An ultrasonic sensor has to look around from the top of a small servo on a robot car. Datum: the servo's vertical axis and the top of its horn; mm.

1. The horn is a cross with arms 32 and 15 long. It takes small screws 10 to each side of the axis. A screw head 3.8 across stands up in its middle.
2. The sensor board, 48 x 21.6, stands upright with its front face 10 ahead of the axis. Its M2 holes are 43 x 17 apart.
3. Two transducers, 16 across, 12 long and 26.4 apart, point forward from the board, 17 above the horn.
4. Four solder tails, at 2.54 pitch, stick out of the board's front 8.5 above the transducers' line.
5. The head turns 180°. At the head's height, the nearest board is 38.7 behind the axis.
6. The servo stalls at 0.16 N m.
7. 5,000 a year.

A horizontal foot and a vertical face are all this needs, so I cut one strip of 2.5 mm black acrylic by laser and bend it hot through a right angle, with a 2.5 mm inner radius. One bend avoids a joint that students could shake loose.

The foot is 36 mm wide and lies on both arms of the horn. The short arms stop it rocking when someone pushes the face. A 4 mm hole fits over the central screw head and centres the foot; two 1.8 mm holes take the horn's screws.

The face has 16.4 mm holes for the transducers, four 2.2 mm screw holes and a slot of 10.6 x 3.6 mm for the solder tails, so the board lies flat against its back.

The top corners rise into two ears, which reach about 26.5 mm from the middle. With the transducers the head sweeps a radius of about 30 mm, inside the 38.7 mm available. At an ear the servo's stall torque equals a push of about 6 N.

The model, in CadQuery:

```python
"""Sensor bracket. One strip of acrylic, bent hot. The pan axis is z, the foot lies on z = 0."""

import math

import cadquery as cq

SHEET = 2.5  # black acrylic
WHEEL_R = 30
AXLE_RISE = 12  # axle above the lower deck
LOWER_Z = WHEEL_R - AXLE_RISE  # top of the lower deck
PILLAR = 40
UPPER_Z = LOWER_Z + PILLAR + SHEET  # top of the upper deck
M2_HOLE = 2.2
PAN_Y = -63
HORN_TOP = 14.5
HORN_SCREW_X = 10
FOOT_Z = UPPER_Z + HORN_TOP
FACE_Y, EYE_Z = -73, 92  # back of the faceplate, and height of the transducers
EYE_D = 16
EYE_PITCH = 26.4
FACE_BEND, FOOT_W, FOOT_END = 2.5, 36, -55.5
HORN_PILOT = 4  # the foot is centred on the head of the spline screw
FACE_SCREWS = (43, 17)
FACE_EDGE = [(26.8, -12, 8.7), (26.8, 3, 20), (25.2, 9.5, 10), (27.6, 21, 3.5), (13, 16.5, 12)]  # x, height over the transducers, corner radius
PIN_SLOT, PIN_SLOT_Z, OVAL, OVAL_Z = (10.6, 3.6), 8.5, (10, 4.6), -6.5


def both_sides(points):
    """The points, and their mirror images across x = 0."""
    return [(side * x, *rest) for side in (1, -1) for x, *rest in points]


def rounded_outline(corners):
    """A face from corners (x, y, radius) of its half at +x."""
    whole = [*corners, *[(-x, y, r) for x, y, r in reversed(corners)]]
    points = [(x, y) for x, y, _ in whole]
    outline = cq.Sketch().polygon([*points, points[0]])
    for x, y, radius in whole:
        if radius:
            corner = cq.selectors.NearestToPointSelector((x, y, 0))
            outline = outline.reset().vertices(corner).fillet(radius)
    return outline.reset()


BEND_Z = FOOT_Z + SHEET + FACE_BEND  # where the faceplate runs into its bend
BEND_Y = FACE_Y + FACE_BEND

# The foot on the horn, about the pan axis.
foot = (
    cq.Workplane("XY")
    .placeSketch(rounded_outline([(FOOT_W / 2, BEND_Y - PAN_Y, 0), (FOOT_W / 2, FOOT_END - PAN_Y, 5)]))
    .extrude(SHEET)
    .pushPoints([(0, 0)])
    .circle(HORN_PILOT / 2)
    .cutBlind(SHEET)
    .pushPoints(both_sides([(HORN_SCREW_X, 0)]))
    .circle(1.8 / 2)
    .cutBlind(SHEET)
)

outer = FACE_BEND + SHEET
diagonal = math.sqrt(0.5)
bend = (
    cq.Workplane("YZ", origin=(0, BEND_Y - PAN_Y, BEND_Z - FOOT_Z))
    .moveTo(0, -outer)
    .threePointArc((-outer * diagonal, -outer * diagonal), (-outer, 0))
    .lineTo(-FACE_BEND, 0)
    .threePointArc((-FACE_BEND * diagonal, -FACE_BEND * diagonal), (0, -FACE_BEND))
    .close()
    .extrude(FOOT_W / 2, both=True)
)

# The eared face, about the middle of the two transducers.
pin_slot = cq.Sketch().rect(*PIN_SLOT).vertices().fillet(0.5).reset()
faceplate = (
    cq.Workplane("XZ", origin=(0, FACE_Y - PAN_Y, EYE_Z - FOOT_Z))
    .placeSketch(rounded_outline(FACE_EDGE))
    .extrude(SHEET)
    .pushPoints(both_sides([(EYE_PITCH / 2, 0)]))
    .circle((EYE_D + 0.4) / 2)
    .cutBlind(SHEET)
    .rarray(*FACE_SCREWS, 2, 2)
    .circle(M2_HOLE / 2)
    .cutBlind(SHEET)
    .pushPoints([(0, PIN_SLOT_Z)])
    .placeSketch(pin_slot)
    .cutBlind(SHEET)
    .pushPoints([(0, OVAL_Z)])
    .slot2D(*OVAL)
    .cutBlind(SHEET)
)

result = foot.union(bend).union(faceplate)
```
